Background: the removable lid of a rack-mounted controller, case 400 mm long. Technicians lift it for service, and people lean on it.

Datum: middle of the case's lower rear edge; x across, y forward, z up.
- Side threads, M4, in faces at x ±96.5: z 100, y 10, 131, 252 and 373.
- Top tabs, upper face z 108.8: M4 at (48, 11) and (0, 391).
- Side panels end at z 91.5, outer faces at x ±97.7.
- The case passes rack rails 112 mm apart, measured from z 0, with the lid's screws in place.
- Cooling air: at least 3,000 mm² of openings between y 320 and 390, none passing a 12.5 mm ball.
- 100 N pressed anywhere on top must leave no lasting dent.
- Painted, indoor use; 2,000 a year.
- The case holds 230 V mains, so the lid must be earthed. The front top tab is zinc-plated and joined to earth; the rear one is painted.

Two bends make a shallow channel from 1.2 mm galvanised steel, powder-coated. Its top lies at z 110, which leaves 2 mm under the rail for low screw heads. The flanks come down 18 mm to z 92, enough to take the side screws and leave a 0.5 mm seam. Inside, they are 193.6 mm apart: 0.3 mm of play on each side for paint and bending error.

The air enters by 104 slots of 19 x 2 mm, 3,860 mm² in all. They run across the case, in the direction the sheet spans, so 3 mm of every 5 mm still carries load.

Under 100 N at mid-span, a solid plate sags 0.017 x 100 x 194² / 32,600 = 2 mm. The slotted field gives more, so the dent requirement is to be tested there.

Coated all over, the lid would have no sure path to earth: it would bear on the tabs through paint, and so would the screw heads on the lid. A mask therefore keeps the coat off the underside from x -11 to 11 and y 381 to 400, where the screw at (0, 391) presses bare zinc on the plated tab. This clears the whole tab, 20 x 18 mm: coat left on any of it would hold the zinc off. The lid is surely earthed only while this screw is tight, so it must go back in after every service.

The part in CadQuery (millimetres):

```python
"""Cover."""

import cadquery as cq

W, L, H = 196, 400, 110
T, R = 1.2, 1  # sheet, inner bend radius
SEAM = 92
CLEAR = {3: 3.4, 4: 4.5}
SLOT_L, SLOT_W, SLOT_PITCH = 19, 2, 5
TOP_VENT_Y, TOP_VENT_PITCH, TOP_VENTS = 355, 22, (8, 13)

SIDE_Y = [10 + 121 * k for k in range(4)]
COVER_Z = 100
REAR_TAB, FRONT_TAB = (48, 11), (0, L - 9)  # for earth, no coat under the lid at the front one: x -11 to 11, y 381 to 400


def block(width, height, radius):
    """Block standing on the seam, its two long top edges rounded."""
    return (
        cq.Workplane("XY", origin=(0, 0, SEAM))
        .box(width, L, height, centered=(True, False, False))
        .edges("|Y and >Z")
        .fillet(radius)
    )


cover = block(W, H - SEAM, R + T).cut(block(W - 2 * T, H - T - SEAM, R))

vents = (
    cq.Workplane("XY", origin=(0, TOP_VENT_Y, H))
    .rarray(TOP_VENT_PITCH, SLOT_PITCH, *TOP_VENTS)
    .slot2D(SLOT_L, SLOT_W)
    .extrude(-T)
)
side_holes = (
    cq.Workplane("YZ")
    .pushPoints([(y, COVER_Z) for y in SIDE_Y])
    .circle(CLEAR[4] / 2)
    .extrude(W, both=True)
)
top_holes = (
    cq.Workplane("XY", origin=(0, 0, SEAM))
    .pushPoints([REAR_TAB, FRONT_TAB])
    .circle(CLEAR[4] / 2)
    .extrude(H)
)

result = cover.cut(vents).cut(side_holes).cut(top_holes)
```
